We need a mark for the zero of a welding robot's turning base. A fitter pushes a 6 mm pin upward through your part into a reamed 6 mm hole in the underside of the turret's lug. When pin and hole line up, the axis is at zero.

Your part sits on a flat, vertical pad on the iron drum. Take the pad's face and the drum's top edge as datums. The pad is 40 mm wide and runs from 2 to 43 mm below the top edge; the iron behind is at least 11 mm thick over most of that height. The pin's axis is vertical, on the pad's centre line, 9 mm out from its face. The lug's underside is 7 mm above the top edge. A sleeved stop pin sweeps past 25 mm out from the pad, and the turret's disc turns 2 mm above the drum.

The pin stands 177 mm from the turning axis, and the arm reaches 1441 mm, so small errors grow. There is only hand force. Dusty shop; 400 a year.

An error of 0.05 mm at the pin becomes 0.05 × 1441 / 177 = 0.4 mm at full reach, so the block must return to the same place whenever it is removed. Screws in clearance holes can't promise that. I use two 4 mm dowels for position and two M4 screws for holding, on opposite corners of a 19 mm square, with the pin's hole between them. The block also fits upside down: a pin's hole 0.05 mm off the dowels' middle then moves by 0.1 mm, which is 0.8 mm at full reach. So an arrow in the middle of its front face, engraved 0.3 mm deep, shows the fitter which way is up.

The block is 30 wide, 36 high and 16 thick. At 16 mm its corners clear the passing sleeve by 8.4 mm. The reamed 6 mm hole runs the full 36 mm height, six diameters, so it guides the pin straight across the gap to the lug. The screw heads sink 6 mm. Between a counterbore and the pin's hole 2.6 mm of metal remains, enough for hand force.

I mill it from 6061-T6: a plain block with holes from two directions, and nothing that wears except an occasional pin.

CAD program (build123d, mm):

```python
"""Zero block, drawn lying on its back: z = 0 is the face on the pad, z points out from the pad, and y is up.

The origin is on the pad's centre line, 23 mm below the drum's top edge. J1_PIN_X and ZERO_FACE_X count from the turning axis,
STOP_Z and ZERO_BLOCK_Z from the floor under the base.
"""

import math
from collections import namedtuple
from build123d import *

X, Y, Z = Vector(1, 0, 0), Vector(0, 1, 0), Vector(0, 0, 1)
PITCH = {3: 0.5, 4: 0.7, 5: 0.8, 6: 1, 8: 1.25, 10: 1.5, 12: 1.75, 14: 2, 16: 2}
CLEAR = {3: 3.4, 4: 4.5, 5: 5.5, 6: 6.6, 8: 9, 10: 11, 12: 13.5, 14: 15.5, 16: 18}
POINT = 0.5 / math.tan(math.radians(70))  # length of a 140 degree drill point, per mm of diameter
J1_PIN_X = 177
STOP_Z = 222
ZERO_BLOCK, ZERO_BLOCK_Z, ZERO_SPAN = (16, 30, 36), 192, 19


def at(point, out, turn=0.0):
    """A place whose z points along out. Its x lies along X, or along Y if out is X."""
    return Plane(point, x_dir=Y if abs(Vector(out).X) > 0.9 else X, z_dir=out).location * Rot(0, 0, turn)


def outline(circles, inset=0.0):
    """A face whose edge runs anticlockwise round circles (u, v, r) like a belt; r below 0 is a hollow, 0 a corner."""
    circles = [(Vector(u, v), r - inset if r else 0) for u, v, r in circles]
    runs = []
    for (a, ra), (b, rb) in zip(circles, circles[1:] + circles[:1]):
        way = (b - a).normalized().rotate(Axis.Z, -math.degrees(math.asin((rb - ra) / (b - a).length)))
        right = Vector(way.Y, -way.X)
        runs.append((a + right * ra, b + right * rb, way, rb))
    edges = []
    for (start, end, way, r), after in zip(runs, runs[1:] + runs[:1]):
        edges.append(Edge.make_line(start, end))
        if r:
            edges.append(Edge.make_tangent_arc(end, way, after[0]))
    return Face(Wire(edges))


def polygon(corners):
    """A face through corners (u, v, radius), anticlockwise."""
    circles = []
    for before, (u, v, r), after in zip(corners[-1:] + corners[:-1], corners, corners[1:] + corners[:1]):
        a, b = (Vector(p[0] - u, p[1] - v).normalized() for p in (before, after))
        centre = Vector(u, v) + (a + b).normalized() * (r / math.sin(math.radians(a.get_angle(b) / 2)))
        circles.append((centre.X, centre.Y, math.copysign(r, b.cross(a).Z)))
    return outline(circles)


def rect(u0, u1, v0, v1, r=0.0):
    return polygon([(u0, v0, r), (u1, v0, r), (u1, v1, r), (u0, v1, r)])


def spun(profile, place=Location()):
    """A solid of revolution through points (diameter, z)."""
    return place * Solid.revolve(Face(Wire.make_polygon([(d / 2, 0, z) for d, z in profile])), 360, Axis.Z)


Holes = namedtuple("Holes", "points out d depth kind sink pitch", defaults=("drill", None, None))


def tapped(points, out, d, depth, sink=None, pitch=None):
    return Holes(points, out, d, depth, "tap", sink, pitch or PITCH[d])


def clear(points, out, screw, depth, sink=None):
    return Holes(points, out, CLEAR[screw], depth, "drill", sink)


def first_drill(holes):
    """Diameter and depth of the drill that comes before the tap or reamer."""
    if holes.kind == "tap":
        return round((holes.d - holes.pitch) * 20) / 20, holes.depth + 2 * holes.pitch
    return (round((holes.d - 0.2) * 20) / 20, holes.depth + 1) if holes.kind == "ream" else (holes.d, holes.depth)


def drill(*groups):
    for holes in groups:
        d, depth = first_drill(holes)
        wide, deep = holes.sink or (holes.d, 0)
        above = 4 if holes.sink else 0.5
        profile = [(0, above), (wide, above), *([(wide, -deep), (holes.d, -deep)] if holes.sink else []), (holes.d, -holes.depth),
                   *([(d, -holes.depth), (d, -depth)] if d < holes.d else []), (0, -depth - POINT * d)]
        add([spun(profile, at(p, holes.out)) for p in holes.points], mode=Mode.SUBTRACT)


ZERO_FACE_X = 168
ZERO_HOLES = tapped([Vector(ZERO_FACE_X, k * ZERO_SPAN / 2, ZERO_BLOCK_Z + k * ZERO_SPAN / 2) for k in (-1, 1)], X, 4, 8)
ZERO_DOWELS = Holes([Vector(p.X, -p.Y, p.Z) for p in ZERO_HOLES.points], X, 4, 7, "ream")
J1_PIN_HOLE = Holes([Vector(J1_PIN_X, 0, STOP_Z)], -Z, 6, 10, "ream")
ZERO_OUTLINE = rect(-ZERO_BLOCK[1] / 2, ZERO_BLOCK[1] / 2, -ZERO_BLOCK[2] / 2, ZERO_BLOCK[2] / 2, 4)
ZERO_SCREWS = clear([Vector(p.Y, p.Z - ZERO_BLOCK_Z, ZERO_BLOCK[0]) for p in ZERO_HOLES.points], Z, 4, ZERO_BLOCK[0] + 1, (8, 6))
ZERO_PINS = Holes([Vector(p.Y, p.Z - ZERO_BLOCK_Z, ZERO_BLOCK[0]) for p in ZERO_DOWELS.points], Z, 4.02, ZERO_BLOCK[0] + 1, "ream")
ZERO_PIN_HOLE = Holes([Vector(0, ZERO_BLOCK[2] / 2, J1_PIN_X - ZERO_FACE_X)], Y, J1_PIN_HOLE.d, ZERO_BLOCK[2] + 1, "ream")
# the arrow points up, since the block also fits upside down; a 1 mm cutter reaches its corners
ZERO_ARROW = polygon([(-1, -6, 0.5), (1, -6, 0.5), (1, 0, 0), (4, 0, 0.5), (0, 6, 0.5), (-4, 0, 0.5), (-1, 0, 0)])
ARROW_DEPTH = 0.3

with BuildPart() as p:
    extrude(ZERO_OUTLINE, ZERO_BLOCK[0], dir=Z)
    drill(ZERO_SCREWS, ZERO_PINS, ZERO_PIN_HOLE)
    extrude(Pos(0, 0, ZERO_BLOCK[0]) * ZERO_ARROW, ARROW_DEPTH, dir=-Z, mode=Mode.SUBTRACT)

result = p.part
```
